The last motor of a robot arm is built as a cartridge, and this part holds it together between reducer and wrist. Upward from the reducer's 70 mm face (twelve M3 positions on 62 mm, and a spigot 35.98 mm across and 2 mm high), it takes a 36.02 mm end shield from 2 to 4.5 mm, a stator 35 mm across from 5.5 to 21.5 mm and an 11 × 5 mm rear bearing with a spring washer up to 28 mm, and carries a 24 mm brake and encoder on top, held at two points 9.5 mm either side of the axis. The wrist's flat foot lies 5 mm above the reducer face, with a 38 mm bore 24.5 mm deep, over it a room 27 mm wide that reaches 21.5 mm to one side of the axis for brake, encoder and wires, and threads at the six of the twelve positions within 21 mm of its middle plane; the rotor runs 0.4 mm from the stator, the flange passes 11 N m at peak, with up to 34 N m of tilt from the joints behind it, and 300 are built a year.

With a rotor gap of 0.4 mm, shield, stator and rear bearing must share one axis. I turn the part from 6061-T6 and bore all three seats in one chucking.

- The barrel is 37.95 mm outside, a slide fit in the wrist, which leaves just under 1.5 mm of wall round the stator. The shield's seat is pressed and wider, so it lies in the 5 mm thick flange, where it cannot swell the thin barrel. Its mouth centres the reducer's spigot.
- The stator stops against a lip and is glued in, with 0.02 mm of play all round. The rear bearing slides in its bore, so the spring washer can load it.
- Of the twelve flange positions, six are clear holes for screws into the wrist. The other six are tapped and hold the reducer, so the cartridge stays whole when it comes out. At peak each wrist screw carries 11 / 0.031 / 6 = 59 N across. Tilt pulls harder: over the foot's edge, 21 mm from the middle plane, the two screws 15.5 mm beyond that plane take at most 34 / 0.0365 / 2 = 466 N each. Tightened to 2000 N, the screws hold both.
- The end wall has two M2.5 threads for brake and encoder, and a 3 mm hole for the stator's wires.

CAD program (CadQuery, mm):

```python
"""J6 motor housing. Z points up from the reducer, whose face is at z = -50; the wrist's middle plane is y = 0."""

import math
import cadquery as cq

LEAD_IN = 0.5
FIT = 0.02  # play all round the stator, for its glue; the rear bearing has half of it on its diameter
CLEARANCE = {2.5: 2.9, 3: 3.4, 4: 4.5, 5: 5.5, 6: 6.6, 8: 8.4}
WRIST_HALF = 21
WRIST_D = 70
WRIST_FOOT = -45
J6_FACE, J6_BARREL_D, J6_BARREL_PLAY, J6_TOP, J6_ROOM_TOP = -50, 38, 0.05, -21, -27
J6_STATOR = (35, 16, -44.5)
J6_SHIELD = (36, 2.5, -48)
J6_REAR_BEARING = (5, 11, 5)
J6_REAR_SEAT = -22
J6_STACK_SCREWS, J6_WIRE_WAY, J6_WIRE_WAY_D = [(-9.5, 0), (9.5, 0)], (14, 5), 3
J6_PCD = 62
J6_HOLES = 12


def polar(radius, degrees):
    return radius * math.cos(math.radians(degrees)), radius * math.sin(math.radians(degrees))


def bolt_circle(pcd, count):
    return [polar(pcd / 2, 360 * k / count) for k in range(count)]


J6_SCREWS = bolt_circle(J6_PCD, J6_HOLES)
J6_LONG_SCREWS, J6_SHORT_SCREWS = ([(x, y) for x, y in J6_SCREWS if (abs(y) < WRIST_HALF) == into_wrist] for into_wrist in (True, False))
J6_STATOR_TOP, J6_SHIELD_TOP, J6_LIP = J6_STATOR[2] + J6_STATOR[1], J6_SHIELD[2] + J6_SHIELD[1], 1
J6_BARREL_R = (J6_BARREL_D - J6_BARREL_PLAY) / 2
J6_HOUSING_BORE = [
    (J6_SHIELD[0] / 2 + LEAD_IN, J6_FACE),
    (J6_SHIELD[0] / 2, J6_FACE + LEAD_IN),
    (J6_SHIELD[0] / 2, J6_SHIELD_TOP),
    (J6_STATOR[0] / 2 + FIT, J6_SHIELD_TOP),
    (J6_STATOR[0] / 2 + FIT, J6_STATOR_TOP),
    (J6_STATOR[0] / 2 - J6_LIP, J6_STATOR_TOP),
    (J6_STATOR[0] / 2 - J6_LIP, J6_ROOM_TOP),
    (J6_REAR_BEARING[1] / 2 + LEAD_IN, J6_ROOM_TOP),
    ((J6_REAR_BEARING[1] + FIT / 2) / 2, J6_ROOM_TOP + LEAD_IN),
    ((J6_REAR_BEARING[1] + FIT / 2) / 2, J6_REAR_SEAT),
    (J6_REAR_BEARING[1] / 2 - J6_LIP, J6_REAR_SEAT),
    (J6_REAR_BEARING[1] / 2 - J6_LIP, J6_TOP),
]
J6_HOUSING_SKIN = [
    (J6_BARREL_R - LEAD_IN, J6_TOP),
    (J6_BARREL_R, J6_TOP - LEAD_IN),
    (J6_BARREL_R, WRIST_FOOT),
    (WRIST_D / 2, WRIST_FOOT),
    (WRIST_D / 2, J6_FACE),
]
profile = J6_HOUSING_BORE + J6_HOUSING_SKIN

piece = cq.Workplane("XZ").polyline(profile).close().revolve(360, (0, 0, 0), (0, 1, 0))

result = (
    piece.faces(">Z")
    .workplane(origin=(0, 0, 0))
    # Wrist screws
    .pushPoints(J6_LONG_SCREWS)
    .hole(CLEARANCE[3])
    # Reducer screws, M3
    .pushPoints(J6_SHORT_SCREWS)
    .hole(3)
    # Brake and encoder screws, M2.5
    .pushPoints(J6_STACK_SCREWS)
    .hole(2.5)
    # Wire way
    .pushPoints([J6_WIRE_WAY])
    .hole(J6_WIRE_WAY_D)
)
```
